An infrared range sensor on the left of a snake robot's nose needs a post that holds it upright above its mounting plate. Take the middle of the post's back at its foot as datum, x along the sensor's aim, y left and z up: the plate behind has M2 threads at y = -0.5, z = 4 and 12; the sensor's back lies on x = 8, with 3.2 mm holes on y = 0 at z = 18.5 and 55.5 and ears that reach from z = 14.8 to 59.3; and a bumper angle bolts flat against the plane y = 5 with an M3 screw at x = 4, z = 8. The sensor weighs 5 g but may take a 10 N bump from ahead, it is fitted before the post goes onto the plate, and two posts are needed a year for indoor use.

Two parallel faces and a third square to them are wanted, with room for nuts behind two of the three. A channel gives just that, so I saw 62 mm from a 6063 section, 10 x 8 mm with 1 mm walls, and drill it in a jig. No bending or milling is needed.

The web faces left and takes the bumper. The open side faces right, and the sensor's nuts slide in there behind the front flange.

The sensor is already on when the post is mounted, so the plate's screws must be reached from the front. Each 2.2 mm hole in the back flange therefore has a 4.5 mm hole before it in the front flange, which lets a 4 mm head and the driver through. The upper one ends at z = 14.25, half a millimetre below the sensor's ear.

A 10 N bump at the sensor's middle gives 10 x 25 = 250 N mm at the upper plate screw. With the holes taken off, that is about 6 MPa.

CAD program (CadQuery, mm):

```python
"""Left post."""

import cadquery as cq

M2_CLEAR = 2.2
M3_CLEAR = 3.2
POST_W = 10
POST_D = 8
POST_WALL = 1
POST_L = 62
POST_SCREW_Y, POST_SCREW_ZS, POST_ACCESS = 0.5, (4, 12), 4.5
SENSOR_AT, SENSOR_HOLES = 37, 37  # its middle above the post's foot; Sharp GP2Y0A02 hole pitch
GUARD_SCREW_Z = 8
SENSOR_SCREW_ZS = (SENSOR_AT - SENSOR_HOLES / 2, SENSOR_AT + SENSOR_HOLES / 2)


def make_post():
    channel = (
        cq.Workplane("XY")
        .center(POST_D / 2, POST_WALL)
        .rect(POST_D - 2 * POST_WALL, POST_W)
        .extrude(POST_L)
    )
    front = cq.Workplane("YZ", origin=(POST_D, 0, 0))
    web = cq.Workplane("XZ", origin=(0, -POST_W / 2, 0))
    return (
        cq.Workplane("XY")
        .box(POST_D, POST_W, POST_L, centered=(False, True, False))
        .cut(channel)
        .copyWorkplane(front)
        .pushPoints([(POST_SCREW_Y, z) for z in POST_SCREW_ZS])
        .cboreHole(M2_CLEAR, POST_ACCESS, POST_WALL)  # the driver passes the front flange
        .copyWorkplane(front)
        .pushPoints([(0, z) for z in SENSOR_SCREW_ZS])
        .hole(M3_CLEAR, POST_WALL)
        .copyWorkplane(web)
        .pushPoints([(POST_D / 2, GUARD_SCREW_Z)])
        .hole(M3_CLEAR, POST_WALL)
    )


right = make_post()

result = right.mirror("XZ")
```
